Design the anticlockwise propeller of a 154 g drone with four rotors; each aircraft has two, so 60,000 a year. The datum is the seat on the motor's bell, z upward.

- Shaft: 1.5 mm, standing 3.0 above the seat, with knurled rings of 1.58. It drives the propeller, and a customer can fit a spare without loose fasteners.
- Bell: 16.5 across, its top 0.3 below the seat, with openings through which the motor should draw cooling air.
- The cage wall is 37.7 from the axis at blade height; keep 5 clear.
- Thrust about 0.38 N in hover at 14,600 rpm and 0.68 N at 19,600 rpm, where the torque is 7.6 mN m.
- Blades may touch the cage in a crash and should bend before they break.
- It must be told at a glance from its clockwise partner.

Clearance to the cage sets the radius at 32.5 mm. With the diameter limited, thrust has to come from blade area, so there are four blades, up to 11.6 mm wide at mid-radius. They are set at 27° there and 18° at the tip, and thin from 1.3 mm at the hub to 0.75 mm. Moulded nylon bends in a crash where a stiffer plastic would snap.

The bore is 1.485 mm, about 0.1 mm tight on the knurl. The peak torque is 7.6 mN m / 0.75 mm = 10 N at the shaft's surface, and the knurl bites in to carry it.

The hub is a closed cap 18.8 mm across with a 0.8 mm wall. Its rim overhangs the bell and stands 0.5 mm above it. Four vanes under the cap draw air up through the motor and throw it out through that gap. They also tie the boss to the cap.

A pip on top, 1.6 mm across, marks this hand.

CAD program (FreeCAD, mm):

```python
"""Propeller CCW."""

import math
import FreeCAD as App
import Part
from FreeCAD import Vector

DRAFT = 1  # degrees
BELL_SEAT = 8.4
SHAFT_D = 1.5
SHAFT_TOP = 11.4
PROP_R, BLADES = 32.5, 4
HUB_R, HUB_LOW, HUB_TOP, HUB_WALL, HUB_BOSS_D = 9.4, 0.2, 4.3, 0.8, 3.4
VANES, VANE_THICK = 4, 0.7  # under the cap: they draw air up through the motor and throw it out under the rim
PIP_AT, PIP_D, PIP_HIGH = 5.5, 1.6, 0.25  # marks the anticlockwise propellers
PROP_BORE = SHAFT_D - 0.015  # pressed on over the knurl
BLADE_Z, BLADE_EDGE, BLADE_CAMBER = 2, 0.7, 0.05
BLADE = [(7, 4.6, 22, 1.4), (9.5, 6.4, 24, 1.3), (13, 9.8, 27, 1.15), (17, 11.6, 27, 1), (22, 11.4, 24, 0.9), (27, 9.8, 21, 0.85), (30.5, 7.8, 19, 0.8), (PROP_R - 0.1, 5.4, 18, 0.75)]  # radius, chord, angle, thickness


def post(d, z0, z1, draft=DRAFT):
    """A round boss or cored hole: d across at z0, narrowing toward z1."""
    high = abs(z1 - z0)
    base, way = Vector(0, 0, z0), Vector(0, 0, 1 if z1 > z0 else -1)
    if draft:
        return Part.makeCone(d / 2, d / 2 - high * math.tan(math.radians(draft)), high, base, way)
    return Part.makeCylinder(d / 2, high, base, way)


def oblong(x0, x1, y0, y1, z):
    return Part.makePolygon([Vector(x0, y0, z), Vector(x1, y0, z), Vector(x1, y1, z), Vector(x0, y1, z), Vector(x0, y0, z)])


def slab(x0, x1, y0, y1, z0, z1, draft=DRAFT):
    """The oblong laid at z0 and drawn out to z1, narrowing by the draft."""
    inset = abs(z1 - z0) * math.tan(math.radians(draft))
    start = oblong(x0, x1, y0, y1, z0)
    end = oblong(x0 + inset, x1 - inset, y0 + inset, y1 - inset, z1)
    return Part.makeLoft([start, end], True, True)


def blade_line(r, chord, angle, sense):
    """Trailing edge, middle and leading edge of the blade's camber line at radius r."""
    y, z = sense * chord / 2 * math.cos(math.radians(angle)), chord / 2 * math.sin(math.radians(angle))
    return Vector(r, -y, BLADE_Z - z), Vector(r, 0, BLADE_Z + BLADE_CAMBER * chord), Vector(r, y, BLADE_Z + z)


def hub_room():
    """The hollow under the hub cap, round its boss and vanes."""
    roof = HUB_TOP - HUB_WALL - 0.1
    room = post(2 * (HUB_R - HUB_WALL), HUB_LOW - 1, roof)
    room = room.cut(post(HUB_BOSS_D, roof, 0))
    vane = slab(HUB_BOSS_D / 4, HUB_R, -VANE_THICK / 2, VANE_THICK / 2, roof, HUB_LOW + 0.2, 0.6)
    for k in range(VANES):
        room = room.cut(vane.rotated(Vector(0, 0, 0), Vector(0, 0, 1), k * 360 / VANES))
    room = room.fuse(post(PROP_BORE, HUB_LOW - 1, SHAFT_TOP - BELL_SEAT, 0))
    room = room.fuse(post(PROP_BORE, SHAFT_TOP - BELL_SEAT, roof - 0.1, 20))
    room = room.fuse(post(PROP_BORE + 0.5, 0, 0.3, 45))
    return room.removeSplitter()


def propeller(sense):
    sections = []
    for r, chord, angle, thick in BLADE:
        back, middle, front = blade_line(r, chord, angle, sense)
        land, half = Vector(0, 0, BLADE_EDGE / 2), Vector(0, 0, thick / 2 / math.cos(math.radians(angle)))
        sections.append(Part.Wire([
            Part.Arc(back + land, middle + half, front + land).toShape(),
            Part.LineSegment(front + land, front - land).toShape(),
            Part.Arc(front - land, middle - half, back - land).toShape(),
            Part.LineSegment(back - land, back + land).toShape(),
        ]))
    blade = Part.makeLoft(sections, True, False, False, 8)

    prop = post(2 * HUB_R, HUB_LOW, HUB_TOP)
    rim = max(prop.Edges, key=lambda e: e.CenterOfMass.z)
    prop = prop.makeFillet(0.5, [rim])
    prop = prop.fuse(post(HUB_BOSS_D + 0.2, HUB_LOW, 0, 0))
    if sense > 0:
        prop = prop.fuse(post(PIP_D, HUB_TOP, HUB_TOP + PIP_HIGH, 30).translated(Vector(PIP_AT, 0, 0)))
    for k in range(BLADES):
        prop = prop.fuse(blade.rotated(Vector(0, 0, 0), Vector(0, 0, 1), k * 360 / BLADES))
    return prop.cut(hub_room()).removeSplitter()


def make_propeller_ccw():
    return propeller(1)


result = make_propeller_ccw()
Part.show(result)
```
